This part is the bearing on which a belay device's plastic handle turns; it also keeps the handle on and anchors its folding spring.

Datum: the rear face of the cam's arm, measuring backward along the pivot.

- The arm has a socket 1.8 mm deep and 6.7 mm wide, with one flat 2.85 mm from the centre. The bearing must not turn in it, and must fit in one position only.
- A 3.9 mm pin clamps it to the arm. The pin's tail is riveted flush at the rear into a 90 degree countersink, 5.8 mm wide.
- The handle's hub reaches from 0.2 to 11.7 mm. Its bore is 8 mm wide up to 3.7 mm; from there on it is a 12.4 mm well, which holds the spring. Behind it is a recess, 14.2 mm wide and 2.1 mm deep.
- The spring's end is 0.7 mm wire, 5.3 mm from the centre. When wound, it stands 169 degrees clockwise from the middle of the socket's flat, seen from behind. The spring must be wound up by 70 degrees during assembly, from outside.

Side load up to 1.1 kN. Wet and unoiled; 200,000 a year.

One flanged sleeve does all three jobs. The sleeve is 7.8 mm thick and 13.8 mm long with its flange, and runs in the 8 mm bore. The flange, 14 mm wide and 2 mm thick, lies in the handle's recess and keeps the hub on. Together they leave the handle 0.3 mm of end play.

At the front a 6.4 mm key, 1.6 mm long, enters the cam's socket. Its single flat allows one position, so the cap fits only when the spring is wound right. A 0.3 mm chamfer helps it in.

The flange has a 1.1 mm hole for the spring's leg and two 1.6 mm holes for a pin spanner, which turns the cap against the spring.

Stainless 304 stands the weather and is ductile enough for cold heading, which forms sleeve, flange and key in two blows. The pin's bore and the small holes are drilled afterwards.

The model, in CadQuery:

```python
"""Handle cap. +z is the front; the brief's datum, the rear face of the cam's arm, is at z = CAM_HEEL."""

import math
import cadquery as cq

PLAY = 0.2
SPRING_RADIUS = 5.2
SPRING_BEND = 1
SPRING_HOLE = 1.1
CAP_HOLE = (SPRING_RADIUS, -SPRING_BEND)
CAM_HEEL = -2.2  # rear face of the cam's arm, on which the sleeve stands
HANDLE_BACK = -16
SLEEVE_BORE = 8
CAP_D = 14
CAP_T = 2
CAP_EDGE = 0.5
KEY_D = 6.4
KEY_FLAT = 2.7
KEY_L = 1.6
SLEEVE_D = SLEEVE_BORE - PLAY
SPANNER_D, SPANNER_HOLES = 1.6, [(0, 5.1), (0, -5.1)]  # a pin spanner winds the cap
PIN_BORE = 4
PIN_SINK = 5.8
LEAD = 0.3


def level(z):
    return cq.Workplane("XY", origin=(0, 0, z))


key_y = math.sqrt((KEY_D / 2) ** 2 - KEY_FLAT**2)
key = (
    level(CAM_HEEL)
    .moveTo(-KEY_FLAT, -key_y)
    .threePointArc((KEY_D / 2, 0), (-KEY_FLAT, key_y))
    .close()
    .extrude(KEY_L)
    .faces(">Z")
    .edges("%CIRCLE")
    .chamfer(LEAD)
)

cap = (
    level(HANDLE_BACK)
    .circle(CAP_D / 2)
    .extrude(CAP_T)
    .faces("<Z")
    .edges()
    .fillet(CAP_EDGE)
    .union(level(HANDLE_BACK).circle(SLEEVE_D / 2).extrude(CAM_HEEL - HANDLE_BACK))
    .union(key)
)
cap = cap.faces("<Z").workplane(origin=(0, 0, HANDLE_BACK)).cskHole(PIN_BORE, PIN_SINK, 90)
cap = cap.copyWorkplane(level(0)).pushPoints([CAP_HOLE]).hole(SPRING_HOLE)
cap = cap.copyWorkplane(level(0)).pushPoints(SPANNER_HOLES).hole(SPANNER_D)

result = cap
```
